Two hoses run in open grooves along the back of a pipe-welding head's travel unit. This part keeps them in their grooves while the supply bundle tugs at them.

Sizes are from the gas hose's groove, X across the grooves and Z toward the front.

- Gas hose: 5 mm thick, in a groove 7.6 mm wide and 4.4 mm deep, centred at X 0. Two thin leads share it.
- Water hose: 7 mm thick, in a groove 7.8 mm wide and 6.2 mm deep, centred at X 9.
- The housing has M3 threads, 6 mm deep, at X −6.5 and X 16.5, in two rows at Z 0 and Z 36.
- A step in the housing begins at Z −8, and the housing's side is at X 23.
- The hoses must not be cut or pinched shut.
- The place is over 130 mm from the arc.
- Volume: 150 a year.

The grooves are shallower than the hoses, so a flat plate is enough: screwed down, it squeezes the gas hose by 0.6 mm and the water hose by 0.8 mm. That grips both without closing them, and no ribs are needed.

The plate is 32 × 52 mm. Its edges lie 4.5 mm outside the screw centres across the grooves and 8 mm outside them along the hoses, so the rear edge ends right at the step. Four 3.4 mm holes take M3 button screws. Through 3 mm of plate, an 8 mm screw has 5 mm left for the thread.

PVC is kinder to rubber hoses than a metal edge, doesn't conduct, and is far enough from the arc to stay cool. The plate is milled from 3 mm sheet, as 150 flat pieces a year don't justify a mould. Corners have a 3 mm radius, so they don't catch on gloves.

The model, in build123d:

```python
"""Hose cover.

The brief's X 0, Z 0 lies at X 3, Z -120 here. Y points away from the pipe, and the plate lies on the housing at Y 82.
"""

from math import acos, radians, sin, tan
from build123d import *

RIGHT = (1, 0, 0)
OUT = (0, 1, 0)
AHEAD = (0, 0, 1)
CUT = Mode.SUBTRACT
CLEARANCE = {2: 2.4, 2.5: 2.9, 3: 3.4, 4: 4.5, 5: 5.5, 6: 6.4}  # ISO 273
CAP_HEAD = {2: (3.8, 1.5), 2.5: (4.5, 2), 3: (5.5, 2.5), 4: (7, 3), 5: (8.5, 4)}  # ISO 4762: head, key
COUNTERBORE = {d: head + 0.5 for d, (head, _) in CAP_HEAD.items()}  # the head has no less room than the shank
TRACTOR_OUT = 82
HOSE_SCREW_X = (-3.5, 19.5)
HOSE_COVER_Z = (-84, -120)
PVC_T = 3


def above(y):
    """A sketch plane in X and Z at that Y; it extrudes toward the pipe."""
    return Plane.XZ.offset(-y)


def at_y(y, spots):
    return [(x, y, z) for x, z in spots]


def facing(spot, way):
    """The place at spot whose Z points that way."""
    way = Vector(way)
    return Location(Plane(spot, x_dir=way.cross(Vector(AHEAD)) if abs(way.Z) < 0.9 else RIGHT, z_dir=way))


def close_bends(bends, mode):
    """Adds the face that runs through bends (start, middle, end), joined by straight lines."""
    edges = []
    for (start, middle, end), following in zip(bends, bends[1:] + bends[:1]):
        if (end - start).length > 1e-6:
            edges.append(Edge.make_three_point_arc(start, middle, end))
        if (following[0] - end).length > 1e-6:
            edges.append(Edge.make_line(end, following[0]))
    face = Face(Wire(edges))
    add(face if face.normal_at().Z > 0 else -face, mode=mode)


def outline(corners, mode=Mode.ADD):
    """A polygon of corners (x, y) or (x, y, radius)."""
    points, bends = [Vector(c[0], c[1]) for c in corners], []
    for k, (point, corner) in enumerate(zip(points, corners)):
        radius = corner[2] if len(corner) > 2 else 0
        before, after = (points[k - 1] - point).normalized(), (points[(k + 1) % len(points)] - point).normalized()
        half = acos(max(-1, min(1, before.dot(after)))) / 2
        middle = point + (before + after).normalized() * (radius / sin(half) - radius) if radius else point
        bends.append((point + before * radius / tan(half), middle, point + after * radius / tan(half)))
    close_bends(bends, mode)


def window(xs, ys, radius=0, mode=Mode.ADD):
    outline([(xs[0], ys[0], radius), (xs[1], ys[0], radius), (xs[1], ys[1], radius), (xs[0], ys[1], radius)], mode)


def half_section(corners):
    """The points (radius, z) of a half section given as (diameter, z) or (diameter, z, chamfer)."""
    points, section = [Vector(c[0] / 2, c[1]) for c in corners], []
    for k, (point, corner) in enumerate(zip(points, corners)):
        neighbours = points[k - 1], points[(k + 1) % len(points)]
        section += [point + (n - point).normalized() * corner[2] for n in neighbours] if len(corner) > 2 else [point]
    return [(p.X, p.Y) for p in section]


def spun(corners):
    return Solid.revolve(Face(Wire.make_polygon([(r, 0, z) for r, z in half_section(corners)])), 360, Axis.Z)


def hole(kind, spots, way, d, depth, through=False, head=None, lead=0, pitch=None):
    """Cuts holes whose mouths lie at spots and face that way; head is a counterbore (diameter, depth)."""
    mouth = [(0, 0), (head[0], 0), (head[0], -head[1]), (d, -head[1])] if head else [(0, 0), (d + 2 * lead, 0), (d, -lead)] if lead else [(0, 0), (d, 0)]
    floor = [(d, -depth), (0, -depth)]
    if not through and kind != "bored":
        pilot, extra = {"tapped": (d - (pitch or 0), 2 * (pitch or 0)), "reamed": (d - 0.2, 0.6), "drilled": (d, 0)}[kind]
        floor = [(d, -depth), *([(pilot, -depth), (pilot, -depth - extra)] if extra else []), (0, -depth - extra - pilot / 2 / tan(radians(70)))]
    with Locations(*[facing(spot, way) for spot in spots]):
        add(spun(mouth + floor), mode=CUT)


def cleared(spots, way, screw, depth, counterbore=0):
    hole("drilled", spots, way, CLEARANCE[screw], depth, True, head=(COUNTERBORE[screw], counterbore) if counterbore else None)


def hose_screws(zs):
    return [(x, z) for x in HOSE_SCREW_X for z in zs]


zs = HOSE_COVER_Z

with BuildPart() as plate:
    with BuildSketch(above(TRACTOR_OUT + PVC_T)):
        window((HOSE_SCREW_X[0] - 4.5, HOSE_SCREW_X[1] + 4.5), (min(zs) - 8, max(zs) + 8), 3)
    extrude(amount=PVC_T)
    cleared(at_y(TRACTOR_OUT + PVC_T, hose_screws(zs)), OUT, 3, PVC_T)

result = plate.part
```
